A floating brake caliper on a slewing fork needs a stop at each side to take the braking force. Design that stop; with two per machine, we need 80 a year.

Datum is the pads' axis and the disc's lower track face, with x pointing away from the disc's centre. The disc's rim is at x = 25, and its top is 9.5 mm up. The caliper body is 134 mm wide. Outside the rim it reaches from 26 mm below the datum to 45 mm above, and its end is at x = 104. It must slide 1 mm up and down between the stops, with 0.3 mm of play at each side.

The stop may be welded to a hanger plate, whose face is at x = -70, and to a yoke plate, whose underside is 54 mm up. Braking pushes sideways with 3.6 kN at the disc's height. Indoors, dusty.

The force acts at the disc's height, so the stop must reach down there. Held only from above, the caliper would tip.

A flat L of 12 mm S355 does this. Its upper strip, 33 mm high, runs under the yoke from the hanger at x = -70 to x = 104 and is welded to both. Its lower edge stays 11.5 mm above the disc. Outside the rim, from x = 32, a leg 72 mm wide goes down to 26 mm below the datum and covers the caliper's side over its full height. It clears the rim by 7 mm.

The push of 3.6 kN acts about 50 mm under the yoke. On the leg's width alone, 180 N m gives 104 MPa. A 6 mm plate would see four times that and yield.

It is laser cut and needs no machining. Both stops are welded round a gauge block, which sets the 0.3 mm, and are zinc plated with the hanger.

The part in OpenSCAD (millimetres):

```openscad
// Caliper abutment. About the pads' axis, y up. It is welded under the yoke and
// against the hanger's leg, and reaches down outside the disc's rim.

$fn = 96;

DISC_D = 640;
FOOT_BACK = 215;
LARGE_CALIPER = [134, 110, 10, 86, -67, 104, 86, 100];
PAD_IN = 25;
JAW_LOW = -26;
JAW_GAP = 21;
JAW_THROAT = 32;
GUIDE_L = 80;
LEDGE_Z = JAW_LOW + GUIDE_L;
HANGER_T = 10;
ABUTMENT_T = 12;
CORNER_R = 8;

YOKE_ROOT = FOOT_BACK + HANGER_T - DISC_D / 2 + PAD_IN;

back = LARGE_CALIPER[5];

// Points of a quarter arc about a centre, between two angles.
function arc(x, y, r, from, to) =
    let (steps = $fn / 4)
    [for (i = [0 : steps])
        let (a = from + (to - from) * i / steps)
        [x + r * cos(a), y + r * sin(a)]];

module outline() {
    polygon(concat(
        [[YOKE_ROOT, JAW_GAP]],
        arc(JAW_THROAT - CORNER_R, JAW_GAP - CORNER_R, CORNER_R, 90, 0),
        arc(JAW_THROAT + CORNER_R, JAW_LOW + CORNER_R, CORNER_R, 180, 270),
        arc(back - CORNER_R, JAW_LOW + CORNER_R, CORNER_R, 270, 360),
        [[back, LEDGE_Z], [YOKE_ROOT, LEDGE_Z]]
    ));
}

linear_extrude(ABUTMENT_T)
    outline();
```
